Between a lamp's last arm joint and its dome shade sits a visible hollow neck, 2,000 a year in polished nickel, that hides the lampholder and carries the shade, with about 1 N m at the joint. Measured along its axis from the joint's 18.8 mm end face, a 10.3 mm nipple enters at the centre and clamps the neck with a 17.5 mm lock washer and a 14 mm hex nut inside; the holder is up to 31 mm across from 28 to 44 mm and 34 mm from 46 to 78 mm, and a 7 mm switch stem leaves downward at 32 mm. The dome has an outside radius of 99.5 mm, with its centre 146 mm along and 52 mm below the axis, and the neck is to be joined to it all round without a visible gap.

The holder widens away from the joint, so a cone fits it closely. I spin it in stages from brass C260 with a 1.5 mm wall, 24 mm across at the small end and opening 13.5 degrees each side. At 46 mm the inside is 43 mm wide, which clears the 34 mm holder.

The closed end stays flat with a 10.5 mm hole for the nipple. Its inside bend radius of 2 mm leaves an 18.5 mm flat, enough for the lock washer.

The cone is spun 103 mm long, then its mouth is milled to the dome's 99.5 mm radius. That leaves about 50 mm of length below and 99 mm above, and a close seam for brazing. A 9 mm hole underneath gives the switch stem 1 mm all round. Polishing and plating follow the brazing, so the seam is covered too.

CAD program (CadQuery, mm):

```python
"""Neck."""

from math import cos, radians, tan
import cadquery as cq

NECK_D, NECK_ANGLE, BEND_R = 24, 13.5, 2
NECK_T, NECK_BLANK = 1.5, 103  # wall, and length as spun
DOME_R, DOME_Z, DOME_DROP = 99.5, 146, 52
NECK_HOLE = 10.5
KEY_Z = 32
KEY_HOLE = 9


def neck_mandrel():
    r, flare = NECK_D / 2 - NECK_T / cos(radians(NECK_ANGLE)), tan(radians(NECK_ANGLE))
    heel = (r + NECK_T * flare, NECK_T)
    return (
        cq.Workplane("XZ")
        .polyline([(0, NECK_T), heel, (r + NECK_BLANK * flare, NECK_BLANK), (0, NECK_BLANK)])
        .close()
        .revolve(360, (0, 0), (0, 1))
        .faces("<Z")
        .edges()
        .fillet(BEND_R)
    )


dome = cq.Workplane("XY", origin=(-DOME_DROP, 0, DOME_Z)).sphere(DOME_R, direct=(0, 1, 0))
key_hole = cq.Workplane("YZ", origin=(0, 0, KEY_Z)).circle(KEY_HOLE / 2).extrude(-DOME_R)

neck = (
    neck_mandrel()
    .faces(">Z")
    .shell(NECK_T)
    .cut(dome)
    .faces("<Z")
    .workplane(origin=(0, 0, 0))
    .hole(NECK_HOLE)
    .cut(key_hole)
)

result = neck
```
